M8 bolts pass sideways through the side frames of a powered wheelchair, which are flat-oval 6061 aluminium tube, 26 mm wide between its flat faces with 2 mm walls, and this piece keeps each bolt from squeezing the tube. Casters, drive plates and a control post seat on those faces, so nothing may stand proud of them; each bolt is tightened to about 10 kN, the closest two are 22 mm apart, and the holes in the tube can be drilled to suit. The frame is welded, then heat-treated and powder-coated as one, nobody can reach inside it afterwards, and 100 pieces are needed a year.

The clamping force has to pass from face to face without touching the 2 mm walls, so each bolt gets a sleeve as long as the tube is wide, 26 mm. It is turned from 6061 bar, the frame's own alloy, so it can be welded in and hardened with the frame.

The bore is 9 mm, clearance for M8. The outside is 13.9 mm for a 14 mm hole, which leaves 8 mm of tube wall between the closest two. The section is 88 mm², so 10 kN gives 114 MPa, less than half of what T6 stands.

A 1.5 mm chamfer round each end forms a groove for the weld. The bead fills it and is dressed flush, so the parts bolted on sit flat.

CAD program (build123d, mm):

```python
"""Large crush sleeve."""

from build123d import *

CLEAR = {3: 3.4, 4: 4.5, 5: 5.5, 6: 6.6, 8: 9}  # clearance holes, ISO 273
LEAD_IN = 0.5


def shaft(*steps, c=LEAD_IN):
    """The (r, z) line of steps (d, from, to) along a rising Z, chamfered at both ends."""
    line = [p for d, a, b in steps for p in ((d / 2, a), (d / 2, b))]
    (r0, z0), (r1, z1) = line[0], line[-1]
    return [(r0 - c, z0), (r0, z0 + abs(c)), *line[1:-1], (r1, z1 - abs(c)), (r1 - c, z1)] if c else line


def bore(*steps, c=LEAD_IN):
    return shaft(*steps, c=-c)


FRAME_Y = 183
OVAL_W = 26
CRUSH_D = {6: 12, 8: 14}  # sleeves welded through the tubes at each bolt
WELD_CHAMFER = 1.5  # filled and dressed flush
AXLE_D, AXLE_BEARING_D, AXLE_BEARING_W = 17, 40, 12  # 6203-2RS
AXLE_BEARING_Y = (166, 210)
CLIP_Y = AXLE_BEARING_Y[1] + AXLE_BEARING_W
WHEEL_Y = 265
HUB_Z = (-36, 10, 31)  # inner face, nut seat and nose, from the wheel's middle plane
CASTER_W = 24
FORK_W = 38
FORK_LEG = 5
LOCK_T, LOCK_ARM_T, LOCK_LEVER_T, LOCK_UPRIGHT_T, LOCK_GAP = 4, 8, 6, 6, 1
ARM_PLAY = 0.6  # along its bush: the plate's thickness scatters by 0.35 either way, and it is painted
LOCK_Y = FRAME_Y + LOCK_UPRIGHT_T / 2  # the inner faces of plate, arm, link and lever
LOCK_FACE = LOCK_Y + LOCK_T
LOCK_ARM_Y = LOCK_FACE + LOCK_GAP
LOCK_LINK_Y = LOCK_ARM_Y + LOCK_ARM_T + LOCK_GAP
LOCK_LEVER_Y = LOCK_LINK_Y + LOCK_T + LOCK_GAP
STOP_D = 18
STOP_SLEEVE_Y = (LOCK_ARM_Y + LOCK_ARM_T + ARM_PLAY, LOCK_LEVER_Y + LOCK_LEVER_T - 1)  # keeps the arm on, and stops the lever at both ends


def turned(outside, inside=()):
    """A piece of revolution about Z, between two (r, z) lines; a blind hole's line stops short of one end."""
    with BuildPart() as part:
        with BuildSketch(Plane.XZ):
            Polygon((0, outside[0][1]), *outside, (0, outside[-1][1]), align=None)
            if inside:
                Polygon((0, inside[0][1]), *inside, (0, inside[-1][1]), align=None, mode=Mode.SUBTRACT)
        revolve(axis=Axis.Z)
    return part.part


def spacer_lines(outer, inner, length, c=0.3):
    return shaft((outer, 0, length), c=c), bore((inner, 0, length), c=0.3)


def spacer(*sizes):
    return turned(*spacer_lines(*sizes))


BEARING_GAP = AXLE_BEARING_Y[1] - AXLE_BEARING_Y[0] - AXLE_BEARING_W
SPACERS = {  # outside, bore, length
    "Axle inner spacer": (22, AXLE_D + 0.2, BEARING_GAP),
    "Axle outer spacer": (AXLE_BEARING_D - 0.1, 35, BEARING_GAP),
    "Hub spacer": (22, AXLE_D + 0.2, WHEEL_Y + HUB_Z[0] - CLIP_Y),
    "Stop sleeve": (STOP_D, 6.2, STOP_SLEEVE_Y[1] - STOP_SLEEVE_Y[0]),
    "Caster sleeve": (12, 8.2, CASTER_W - 14),
    "Caster side ring": (12, 8.2, FORK_W / 2 - FORK_LEG - CASTER_W / 2),
    "Large crush sleeve": (CRUSH_D[8] - 0.1, CLEAR[8], OVAL_W, WELD_CHAMFER),
}

result = spacer(*SPACERS['Large crush sleeve'])
```
